Spatter and fingers must be kept out of the drive under a beam that slides sideways, 59 mm each way, over a fixed tongue. The cover travels with the beam and is also its end stop.

Datum: middle of the beam's top; x along the beam, minus y to the front, z up.

- Beam: x ±98, y -50 to 25, 20 mm thick. Each end has M4 threads at y -36 and -6, z -10.
- Behind each side, a strip at y 17.5 to 24.5 is held by M3 screws at y 21, z -54 and -14. The strips carry pleated covers that close the back.
- Rubber buffers on the tongue reach x ±39 at y -10.5, z -41.5. They must meet the cover at full stroke, with 200 N.
- The tongue and its screws reach y -47 and z -53; its foot, from y 9 back, reaches z -61.
- Room: y -53 to 26, and above z -71, where the ball of a closing lever lies under the cover's path.
- 150 a year.

A tray hung from the beam's ends closes the bottom, sides and front in one piece. I cut it from 2 mm 5052, which bends without cracking, and anodise it black. Three bends make it.

The sides lie against the beam's ends, so their inner faces are at x ±98. The buffers at ±39 then meet them after exactly 59 mm. The floor hangs from the sides alone, so I count on no help from it: a side carries the buffer's push as a cantilever from its screws at z -10. 200 N on it gives 200 x 31.5 = 6.3 N m, or about 143 MPa if the whole 66 mm left beside its two screw holes shares it, roughly three quarters of what 5052-H32 yields at.

The floor's upper face is at z -62, 1 mm under the tongue's foot. The front flange stands at y -50 to -48, 1 mm before the tongue, and ends 3 mm below the beam. Its two lower corners are left open, so the bends don't collide. The back stays open for the strips, whose screws have their own 3.4 mm holes.

The part in FreeCAD (millimetres):

```python
"""Weave hood. Here z = 0 is the underside of its floor, 64 below the beam's top; x and y are as in the brief."""

import FreeCAD as App
import Part
from FreeCAD import Vector

X, Y = Vector(1, 0, 0), Vector(0, 1, 0)
CLEAR = {2.5: 2.9, 3: 3.4, 4: 4.5, 5: 5.5, 6: 6.6, 8: 9}  # ISO 273 medium
BEAM_L = 196
BEAM_Y = (-50, 25)
HOOD_T, HOOD_H, HOOD_FRONT = 2, 64, 41
HOOD_SCREWS = [(-36, -10), (-6, -10)]
CURTAIN_Y = (17.5, 24.5)
CURTAIN_SCREWS_Z = (-54, -14)


def outline(corners):
    """A face through corners (point, radius), all of them square and the last one sharp."""
    edges = []
    last = corners[-1][0]
    for i, (point, radius) in enumerate(corners):
        if radius:
            back = (corners[i - 1][0] - point).normalize()
            ahead = (corners[(i + 1) % len(corners)][0] - point).normalize()
            start, end = point + back * radius, point + ahead * radius
            middle = point + (back + ahead) * (radius * (1 - 0.5 ** 0.5))
            edges.append(Part.LineSegment(last, start).toShape())
            edges.append(Part.Arc(start, middle, end).toShape())
            last = end
        else:
            edges.append(Part.LineSegment(last, point).toShape())
            last = point
    return Part.Face(Part.Wire(edges))


def prism(corners, along, span):
    """Extrudes an outline along X (corners in y, z) or Y (x, z)."""
    placed = []
    for u, v, *radius in corners:
        point = Vector(span[0], u, v) if along == X else Vector(u, span[0], v)
        placed.append((point, radius[0] if radius else 0))
    return outline(placed).extrude(along * (span[1] - span[0]))


def holes(diameter, points, way, depth):
    return [Part.makeCylinder(diameter / 2, depth, Vector(*p), way) for p in points]


def channel(width, height, thickness):
    """Section of a sheet bent to a U with an inside radius of one thickness; a negative height hangs its legs down."""
    out, inner, floor = width / 2, width / 2 - thickness, thickness if height > 0 else -thickness
    return [(-out, height), (-out, 0, 2 * thickness), (out, 0, 2 * thickness), (out, height), (inner, height), (inner, floor, thickness), (-inner, floor, thickness), (-inner, height)]


def flange(face, height, thickness, inward):
    """Section of a flange bent up from a floor, with its outside at face."""
    root, inner = face + inward * 3 * thickness, face + inward * thickness
    return [(root, 0), (face, 0, 2 * thickness), (face, height), (inner, height), (inner, thickness, thickness), (root, thickness)]


CURTAIN_SCREWS = [(sum(CURTAIN_Y) / 2, z) for z in CURTAIN_SCREWS_Z]

front, inner = BEAM_Y[0], BEAM_L / 2
hood = prism(channel(BEAM_L + 2 * HOOD_T, HOOD_H, HOOD_T), Y, BEAM_Y)
hood = hood.cut(Part.makeBox(2 * BEAM_L, 2 * HOOD_T, 2 * HOOD_T, Vector(-BEAM_L, front, 0)))  # open corners
hood = hood.fuse(prism(flange(front, HOOD_FRONT, HOOD_T, 1), X, (HOOD_T - inner, inner - HOOD_T))).removeSplitter()
hood = hood.cut(holes(CLEAR[4], [(-BEAM_L, y, HOOD_H + z) for y, z in HOOD_SCREWS], X, 2 * BEAM_L))
hood = hood.cut(holes(CLEAR[3], [(-BEAM_L, y, HOOD_H + z) for y, z in CURTAIN_SCREWS], X, 2 * BEAM_L))

result = hood.removeSplitter()
Part.show(result)
```
